A toy's rear wheel may roll forward but not back. The wheel carries a ring of inside teeth; this part must lock it. Positions are in mm from the wheel's axis and from the face of the fixed plate beside it.

- Ring: 36 teeth, tips at radius 14.3, roots at 15.2. Its hollow runs from 1.0 to 4.4 off the plate.
- A hub of radius 5.8 fills the middle.
- Pivot: a 4 mm hole through the 6 mm plate, 6 behind and 6 below the axis.
- The ring must lift it freely in forward rolling, with hardly any drag and no spring. The body tilts 2° to 24° nose up.
- Holding force at the teeth: 7 N.
- It runs dry, is put in by a child, and is kept from falling out by the ring.
- 40,000 a year.

Without a spring, gravity has to do the work. The pawl points to the rear from its pivot, so its tip falls outward into the teeth at every tilt given. Forward rolling lifts it; backward rolling wedges it in.

It is 10.2 mm from the pivot to the centre of its rounded tip, and the 0.4 mm tip radius settles at the tooth roots. There it stands 34° to the wheel's radius, so 7 N at the teeth becomes 7 / sin 34° = 13 N along it. The teeth begin 1.0 mm off the plate and the pawl ends at 4.0 mm, so only 3.0 mm of its thickness meets them. On the tip's 0.8 × 3.0 mm that is about 5.4 MPa, which is little for acetal.

The boss, radius 2.3 mm, clears the hub by 0.4 mm. A thickness of 3.8 mm leaves 0.4 mm to the hollow's floor. The 3.8 mm peg turns loosely in its hole and is chamfered to find it. Acetal slides well dry, and moulding makes arm and peg in one piece. A 2 mm hole cores the boss.

The part in OpenSCAD (millimetres):

```openscad
// Pawl. Points along x and falls into the ring's teeth by its weight; its peg turns about z in the hole of the fixed plate, whose face is z = 0. The origin is on the pivot, not on the wheel's axis.

$fn = 96;

PLAY = 0.2;  // between pawl and plate, and of the peg in its hole
SMALL = 4;  // the pivot hole in the plate
LEAD_IN = 0.2;
SMALL_LEAD_IN = 0.4;
DRAFT = 0.6;
PAWL_LONG = 10.2;
PAWL_BOSS = 2.3;
PAWL_TIP = 0.4;
PAWL_THICK = 3.8;
PAWL_PEG = 5;
SLOPE = tan(DRAFT);
eps = 0.01;

// A hole down from z = 0 with a lead-in.
module wall_hole(diameter, deep, lead_in, slope = 0) {
    r = diameter / 2;
    rotate_extrude()
        polygon([[0, -deep], [r - deep * slope, -deep], [r, -lead_in], [r + 2 * lead_in, lead_in], [0, lead_in]]);
}

module body() {
    translate([0, 0, PLAY])
        hull() {
            cylinder(h = PAWL_THICK, r1 = PAWL_BOSS, r2 = PAWL_BOSS - PAWL_THICK * SLOPE);
            translate([PAWL_LONG, 0, 0])
                cylinder(h = PAWL_THICK, r1 = PAWL_TIP, r2 = PAWL_TIP - PAWL_THICK * SLOPE);
        }
}

module peg() {
    r = (SMALL - PLAY) / 2;
    end = r - (PAWL_PEG + PLAY) * SLOPE;
    rotate_extrude()
        polygon([
            [0, -PAWL_PEG],
            [end - SMALL_LEAD_IN, -PAWL_PEG],
            [end + SMALL_LEAD_IN * SLOPE, -PAWL_PEG + SMALL_LEAD_IN],
            [r, PLAY],
            [r, PLAY + eps],
            [0, PLAY + eps]
        ]);
}

difference() {
    union() {
        body();
        peg();
    }
    translate([0, 0, PLAY + PAWL_THICK])
        wall_hole(SMALL / 2, PAWL_THICK + PLAY, LEAD_IN, slope = SLOPE);
}
```
